Please close one end of the control box that hangs between the mast braces. This plate also carries half of the box, which weighs 31 kg in all.

Sizes are from the box's front lower outer corner, y inward and z up, in mm. The box is a bent sheet, open at the end and at the back. Its inside runs from y 3 to 220 and z 3 to 277, with 4 mm radii in the two front corners.

Outside, a bracket plate 6.35 thick meets your face along a line from (59, 108) to (113, 226). It will be welded there. The brace that holds it runs past your plate, over (43, 0) and (171, 280), with its axis 60 outside your face: a 20 mm rod up to z 38, then a nut and, from z 54, a 55 mm tube. The box's lower edge is 1,700 above the floor, and the middle of its touch screen 1,903.

Two devices for 22 mm holes belong on this end: a stop button with a 40 mm head that stands 39 mm out, close to the operator's face, and a harness socket with a 30 mm flange. Both need 40 mm behind the plate. 400 a year.

Half the box is about 150 N, so stiffness for welding matters more than strength. The plate is DC01, 3.04 mm thick, laser-cut and left flat.

It fits inside the bent sheet, 217 × 274 mm, and ends flush with the open back. Its corners are rounded by 4 mm to follow the sheet's bends; the rear two have the same radius.

The bracket's weld takes the middle of the plate, so the stop button goes in front of it and the socket below. The stop button's hole is at (30, 180), close behind the operator's face. The socket's hole is at (140, 30), far enough back and down that a hand on the button does not meet the plug. Both holes are 22.5 mm.

Below the weld, at (35, 35), the stop button couldn't be struck with the flat of the hand: the brace's rod passes 11 mm outside its head there and covers 8 mm of it. In front of the weld the head is 33 mm clear of the bracket plate, and the brace doesn't cross it. The button is 1.88 m above the floor, just under the middle of the touch screen. That is too high for a short person to strike: ISO 13850 asks for 0.6 to 1.7 m, and the whole box hangs above that. So the truck also needs a stop button on each side below 1.7 m, wired in series with this one.

CAD program (OpenSCAD, mm):

```openscad
// Module side.

$fn = 96;

T3 = 3.04;
PANEL_HOLE = 22.5;  // IEC 60947-5-1
BOX_Y = 900;
BOX_D = 220;
BOX_Z = 1700;
BOX_H = 280;
STOP_AT = [930, 1880];  // in front of the bracket, where the brace doesn't cross the button
GLAND_AT = [1040, 1730];

module along(y = 0, z = 0) {
    translate([0, -y, -z])
        rotate([90, 0, 90])
            children();
}

module span(u0, u1, v0, v1, r = 0) {
    offset(r = r)
        offset(delta = -r)
            translate([u0, v0])
                square([u1 - u0, v1 - v0]);
}

module holes(d, points = [[0, 0]]) {
    for (p = points)
        translate(p)
            circle(d = d);
}

module side() {
    along(BOX_Y, BOX_Z)
        linear_extrude(height = T3, center = true)
            difference() {
                span(BOX_Y + T3, BOX_Y + BOX_D, BOX_Z + T3, BOX_Z + BOX_H - T3, 4);
                holes(PANEL_HOLE, [STOP_AT, GLAND_AT]);
            }
}

side();
```
